- Presses a power cable into the round floor of its terminal.
- Datum: top of the terminal, positive toward the front.
- Runs in an M14 x 1.5 thread, from 0 down to -14.
- Channel below: 17.8 wide, floor at -33.3 with a radius of 8.9.
- Cables from 6 AWG to 350 kcmil, 17.3 across; the small ones must be gripped too.
- Tightened to 28 N m from the front with a hexagon key, and must come off again years later.
- Live. An earthed cover lies at +40.3; keep at least 12.7 from it on the thickest cable.
- 600,000 a year, in damp air.

Length is the whole question here: long enough for the thinnest cable, short enough for the thickest. At 38.5 overall, the 10 mm tip runs down until its edge meets the round floor, 1.5 above the floor's lowest point. The head is then still 2.7 clear of the terminal, so it never stops the screw early.

On a 17.3 cable the tip stands at -16 and the top at +22.5, which leaves 17.8 to the cover. Thread still fills 13.5 of the 14 mm.

The tip tapers from the thread to 10 across, so it enters the thread easily and presses on the strands with a flat face.

The head is 14.5 across and 4 high, with a socket 8 across flats and 6 deep. The socket reaches 2 into the shank, where 1.9 of wall is left at the hexagon's corners for the 28 N m.

I cold head it with its socket from 23MnB4, roll the thread, harden it and plate it with yellow zinc.

CAD program (OpenSCAD, mm):

```openscad
// Lug screw. Here z = 0 is its tip, not the top of the terminal; +z is toward the front.

$fn = 96;

SCREW_D = 14;
SCREW_PITCH = 1.5;
SCREW_L = 38.5;
SCREW_TIP = 10;
SCREW_POINT = 2.5;
SCREW_HEAD = [14.5, 4];  // across, high
SCREW_KEY = [8, 6];      // across, high
SCREW_THREAD = [SCREW_POINT, SCREW_L - SCREW_HEAD[1] - 1.5 * SCREW_PITCH];
HEAD_FILLET = 1.8;
eps = 0.01;

// Half section of the blank that the thread is rolled on, tip down.
module screw_section() {
    shank = (SCREW_D - 0.65 * SCREW_PITCH) / 2;
    head = SCREW_HEAD[0] / 2;
    under = SCREW_L - SCREW_HEAD[1];
    polygon([
        [0, 0],
        [SCREW_TIP / 2, 0],
        [shank, SCREW_POINT],
        [shank, under],
        [head, under],
        for (i = [0 : 24])
            [head - HEAD_FILLET + HEAD_FILLET * cos(i * 90 / 24),
             SCREW_L - HEAD_FILLET + HEAD_FILLET * sin(i * 90 / 24)],
        [0, SCREW_L]
    ]);
}

module screw() {
    difference() {
        union() {
            rotate_extrude() screw_section();
            translate([0, 0, SCREW_THREAD[0]])
                cylinder(d = SCREW_D, h = SCREW_THREAD[1] - SCREW_THREAD[0]);
        }
        translate([0, 0, SCREW_L - SCREW_KEY[1]])
            cylinder(r = SCREW_KEY[0] / 2 / cos(30), h = SCREW_KEY[1] + eps, $fn = 6);
    }
}

screw();
```
